Each arm of a toy robot swings with its leg, yet a child can turn it to a new pose. This part joins the two motions. Zero is the shoulder axis; widths run outward from the gear case's wall.

- It rides on a nylon detent ring, 14 across. The ring has 20 flutes, 0.55 deep with 45° flanks, and a flange at width 8.5.
- The leg lever, at width 5 to 8, drives it through an upright slot 3.7 wide. In mid swing the slot's point of contact is 25.7 below the axis and 4 behind it, and it moves 4.7 each way.
- The arm's weight turns the ring with 0.009 N m, and must not slip it.
- A child should turn the arm with less than 0.15 N m, either way, with a click.
- The ring is pushed in from the outer side.
- 200,000 a year, two to a robot.

Two jobs meet here, a lever and a spring. Acetal does both in one moulding, because it flexes often without setting and slides well on nylon.

A collar with 0.15 mm of radial play runs on the ring. Below it, an arm 26 mm long ends in a 3.5 mm peg for the lever's slot. With 4.7 mm of travel the arm swings about 10° each way.

The spring finger is 14 mm long, 2.3 thick and 8 wide. It rises beside the collar, which is open on that side, and its nose points at the axis. The nose is moulded 0.3 beyond the floor of a flute. The collar's play takes up half of that, and the rest keeps the finger pressed in. Both flanks of the nose are alike, so it clicks either way, though somewhat harder when the ring pushes the nose toward the finger's root. The click is estimated at 0.06 N m, still to be tested; it depends on friction and tolerance.

A bevel on the outer side of the nose lets the ring slide in. The nose is wider there than a flute, so the bevel has to clear the ring's edge, which stands 7 from the axis, or 7.15 with the play taken up toward the nose. At the outer face it reaches 7.25. If it reached only 6.75, the ring would butt against the nose by at least 0.1, even with the play taken up the other way. The same cut takes 0.1 off the collar's inner edge, which also helps the ring in.

The part in CadQuery (millimetres):

```python
"""Rocker. A ring on the detent ring, with a spring finger that clicks into its flutes.

z runs outward from the rocker's inner face, which lies at width 0.3.
"""

import cadquery as cq

ROCKER_LENGTH = 26  # the arms swing 10 degrees each way
ROCKER_PIN = 3.5
FLUTE_R = 7
FLUTE_DEPTH = 0.55
ROCKER_HIGH = 8
FINGER_X, FINGER_THICK, FINGER_LENGTH, RING_OPENING, RING_WALL = 9.4, 2.3, 14, 6, 2
FINGER_PRELOAD = 0.3  # the free nose lies so far under the floor of its flute

r, out = FLUTE_R + 0.15, FINGER_X + FINGER_THICK
nose = FLUTE_R - FLUTE_DEPTH - FINGER_PRELOAD

ring = cq.Workplane("XY").circle(r + RING_WALL).circle(r).extrude(ROCKER_HIGH)
opening = cq.Workplane("XY").center(RING_OPENING + 2, 0).rect(4, 14).extrude(ROCKER_HIGH)
finger = (
    cq.Workplane("XY")
    .polyline([
        (-1.5, -8), (-1.5, -FINGER_LENGTH - 2.4), (out, -FINGER_LENGTH - 2.4), (out, 1.3),
        (nose + 1.2, 1.3), (nose, 0.14), (nose, -0.14), (nose + 1.2, -1.3),
        (FINGER_X, -1.3), (FINGER_X, -FINGER_LENGTH), (1.5, -FINGER_LENGTH), (1.5, -8),
    ])
    .close()
    .extrude(ROCKER_HIGH)
)
arm = (
    cq.Workplane("XY")
    .center(0, (-8 - ROCKER_LENGTH) / 2 - 1.5)
    .slot2D(ROCKER_LENGTH - 5, 6, 90)
    .extrude(2.5)
)
pin = (
    cq.Workplane("XY", origin=(0, -ROCKER_LENGTH, 1))
    .circle(ROCKER_PIN / 2)
    .extrude(ROCKER_HIGH + 0.2 - 1)
    .faces(">Z")
    .chamfer(0.4)
)

# lead-in of the nose, wider than the ring
lead_in = (
    cq.Workplane("YZ")
    .polyline([
        (0, ROCKER_HIGH + 1), (nose + 1.1, ROCKER_HIGH + 1), (nose + 1.1, ROCKER_HIGH),
        (nose - 0.2, ROCKER_HIGH - 1.3), (nose - 0.2, ROCKER_HIGH - 1.5), (0, ROCKER_HIGH - 1.5),
    ])
    .close()
    .revolve(360, (0, 0, 0), (0, 1, 0))
)

result = ring.cut(opening).union(finger).union(arm).union(pin).cut(lead_in)
```
